This pin fastens a curved bodywork piece to the side of a toy's body, by hand and many times over. From the body's outer face, a 4 mm hole runs 5.5 mm inwards; the bodywork piece lies from 0.1 to 5.1 mm outwards, with a 4 mm through hole in line. Both holes widen to 4.6 mm at their ends, over a depth of 0.3 mm. What stands outside should snap into a 4 mm hole of the kit's other builds and may project up to 6 mm. If a child lifts the 120 g car by its bodywork, 0.6 N acts across each pin; the yearly need is 400,000.

The pin must grip two pieces, so its 3.9 mm land has two sets of crush ribs, standing to 4.2 mm: one in the body, one in the bodywork. It reaches 4.5 mm into the body. A 4.5 mm collar then stops it in the widened mouth of the bodywork's hole, 0.05 mm below the outer face, so the depth needs no judgement.

The outer end is an oval bulb with a 1 mm slit, 5 mm long, which lets it close into a 4 mm hole. A round 4.4 mm bulb couldn't: the legs close only towards each other, and along the slit each would stay 4.28 mm wide, 0.28 mm too much. The bulb's section is therefore 3.8 mm along the slit, with ends of 1.9 mm radius. Across the two legs it swells evenly from the neck to 4.2 mm, 0.8 mm from the pin's end; it passes when each leg closes by 0.1 mm. At 4.2 mm from the slit's floor, that stretches the 1.45 mm thick legs by 1.5 × 1.45 × 0.1 / 4.2² = 1.2%, and ABS bears nearly 2% time and again. An oval of 4.4 mm, full from 2.8 mm on, would need 0.2 mm and 5.5%. The slit stops 0.5 mm short of the ribs, so the gripping length stays solid. The pin projects 3.9 mm.

Load hardly matters: 0.6 N, 2.6 mm from the body, bends the land at 0.6 × 2.6 / 5.8 = 0.3 MPa. ABS will do. Injection moulded lying in the parting, the pin gets its slit from a blade in the tool rather than from a slide.

CAD program (CadQuery, mm):

```python
"""Arch pin. z = 0 is its inner end and +z points outwards; the outer face of the toy's body is at z = 4.5."""

import math

import cadquery as cq

HOLE = 4
TIP_AF = 3
ROD_D = 4.5
LEAD_IN = 0.3
GRIP, SLIP = 0.2, 0.1  # a push fit grips by crush ribs, which still spring when flattened, and is free between them; both on the diameter
RIB_RAMP = 0.4
ARCH_PIN_L = 13.5
BULB_D, BULB_W, BULB_L, SLIT_W, SLIT_L, PIN_TIP_L = 4.2, 3.8, 2.6, 1, 5, 0.5  # the bulb is 4.2 across the legs and 3.8 along the slit
COLLAR_L = 0.7
TORSO_Y = 21
ARCH_T = 5
ARCH_Y = TORSO_Y + 0.1 + ARCH_T / 2
ARCH_PIN_DEPTH = 4.5  # in the toy's body


def turned(*points):
    """A solid of revolution about z from (radius, z) points."""
    return cq.Workplane("XZ").polyline(points).close().revolve(360, (0, 0), (0, 1))


def ribs(hole, start, end):
    """Four sharp crush ribs for a pin along z, with a ramp at each end."""
    core, crest = (hole - SLIP) / 2 - 0.05, (hole + GRIP) / 2
    envelope = turned((0, start), (core, start), (crest, start + RIB_RAMP), (crest, end - RIB_RAMP), (core, end), (0, end))
    return (
        cq.Workplane("XY", origin=(0, 0, start))
        .polygon(4, 2 * (crest + 0.02))
        .extrude(end - start)
        .intersect(envelope)
    )


shoulder = ARCH_PIN_DEPTH + ARCH_Y + ARCH_T / 2 - TORSO_Y
collar_end = shoulder + COLLAR_L
r, bulb, neck = (HOLE - SLIP) / 2, BULB_D / 2, ARCH_PIN_L - BULB_L

# a ribbed land up to the collar, and a split oval bulb for the kit's other builds
pin = turned(
    (0, PIN_TIP_L),
    (r - 0.1, PIN_TIP_L),
    (r, PIN_TIP_L + 0.1),
    (r, shoulder),
    (ROD_D / 2, shoulder),
    (ROD_D / 2, collar_end),
    (r - 0.1, collar_end + 0.3),
    (r - 0.1, neck),
    (bulb, ARCH_PIN_L - 0.8),
    (bulb - 0.5, ARCH_PIN_L),
    (0, ARCH_PIN_L),
)
for start, end in ((1, ARCH_PIN_DEPTH - 0.7), (ARCH_PIN_DEPTH + 0.7, shoulder - 1.6)):
    pin = pin.union(ribs(HOLE, start, end))

# a hexagon tip at z = 0 with a lead-in
tip = (
    cq.Workplane("XY")
    .polygon(6, TIP_AF / math.cos(math.pi / 6))
    .extrude(PIN_TIP_L)
    .faces("<Z")
    .chamfer(LEAD_IN)
)

slit = cq.Workplane("XY", origin=(0, 0, ARCH_PIN_L - SLIT_L)).box(SLIT_W, 2 * BULB_D, SLIT_L, centered=(True, True, False))

# the legs close only across the slit, so the bulb is trimmed to an oval that is narrow along it
trim = (
    cq.Workplane("XY", origin=(0, 0, neck))
    .circle(BULB_D)
    .slot2D(BULB_D + 0.02, BULB_W)
    .extrude(BULB_L)
)

result = pin.union(tip).cut(slit).cut(trim)
```
